A welded PP filter capsule needs an outer grip that shows its grade in magenta, backs up the weld and never touches the sample. Five million a year, one per filter.

The capsule, measured from its membrane plane with the syringe side up, has a rim 15.2 mm across from −1.4 to 1.7. On the syringe side a raised face, 11.7 mm across, lies at 1.9. The rim has eight notches, 1.2 mm wide and 0.3 mm deep, from 0.8 to 1.7. Both end faces are flat between 10.4 and 11.1 mm diameter, and may be pressed there. Keep everything inside 11.1 mm open for the syringe and needle.

If the weld fails, 6.9 bar parts the halves with 125 N. Fingers apply 120 N mm. The blister allows 19 mm across. The outside is wiped with 70% ethanol, and the packed filter gets 25 kGy of gamma.

A snapped-on band would have play and could not seal. I mould the ring round the capsule instead, in magenta medical PP, which fuses to the PP rim and fills the eight notches. Torque then passes by shape too. The PP must be a gamma-stabilised grade, since ordinary PP turns brittle after 25 kGy.

Steel shuts off on the two flat faces, so the openings are 11.1 mm and the pigment stays outside the weld. The lip is 1.0 mm thick over the syringe-side rim and 0.7 mm on the other side.

At 17.2 mm outside, the wall round the rim is 0.93 to 1.0 mm. With the weld gone, 125 N over its smallest section of 47 mm² gives 2.7 MPa. Shear through the thinner lip is 125 / (π × 15.2 × 0.7) = 3.7 MPa; bending there needs a burst test.

The ring is 4.8 mm wide. Its outside has 1° of draft and is widest near the back edge, where the mould parts. The outer edges have 0.4 mm radii.

CAD program (CadQuery, mm):

```python
"""Ring."""

from math import radians, tan
import cadquery as cq

DRAFT = 1
SLOPE = tan(radians(DRAFT))
RING_D, RING_WIDTH, RING_EDGE_R = 17.2, 4.8, 0.4  # widest at the parting line, by the back edge
RING_FRONT = 2.7
RING_BACK = RING_FRONT - RING_WIDTH
WINDOW_D, WINDOW_DEPTH, WINDOW_FLARE, WINDOW_EDGE_R = 11.1, 0.8, 0.05, 0.2
BACK_WINDOW_DEPTH = 0.7
LIP = 1.0  # over the inlet half's flange
FLANGE_D, FLANGE_TOP = 15.2, RING_FRONT - LIP
SHOULDER = 0.8  # where the capsule's two halves meet at the rim
ROOT_R = 0.2
INLET_FACE = RING_FRONT - WINDOW_DEPTH
FACE_D = WINDOW_D + 0.6  # the face runs on under the ring's lip
KEYS, KEY_WIDTH, KEY_DEPTH = 8, 1.2, 0.3
OUTLET_FACE = RING_BACK + BACK_WINDOW_DEPTH

window, rim, step = WINDOW_D / 2, FLANGE_D / 2, FACE_D / 2
inner = [(window + WINDOW_FLARE, RING_FRONT), (window + WINDOW_FLARE, RING_BACK)]
outer = [(RING_D / 2, RING_BACK), (RING_D / 2 - RING_WIDTH * SLOPE, RING_FRONT)]

# The melt wraps the welded rim and fills the notches; it reaches neither the discs nor the liquid
ring = (
    cq.Workplane("XZ")
    .polyline([
        inner[0], (window, INLET_FACE), (step, INLET_FACE), (step, FLANGE_TOP), (rim, FLANGE_TOP),
        (rim - (FLANGE_TOP - SHOULDER) * SLOPE, SHOULDER), (rim - (SHOULDER - OUTLET_FACE) * SLOPE, SHOULDER),
        (rim, OUTLET_FACE), (window, OUTLET_FACE), inner[1], *outer])
    .close()
    .revolve(360, (0, 0, 0), (0, 1, 0))
)
ring = ring.faces(">Z or <Z").edges().filter(lambda e: e.radius() > rim).fillet(RING_EDGE_R)
ring = ring.faces(">Z or <Z").edges(cq.selectors.RadiusNthSelector(0)).fillet(WINDOW_EDGE_R)

# Notches in the rim key the ring against the lock's torque
notch = cq.Sketch().rect(2 * KEY_DEPTH, KEY_WIDTH).vertices().fillet(ROOT_R).reset()
keys = (
    cq.Workplane("XY")
    .polarArray(rim, 180 / KEYS, 360, KEYS)
    .placeSketch(notch)
    .extrude(FLANGE_TOP - SHOULDER, taper=DRAFT)
    .translate((0, 0, SHOULDER))
)

result = ring.union(keys)
```
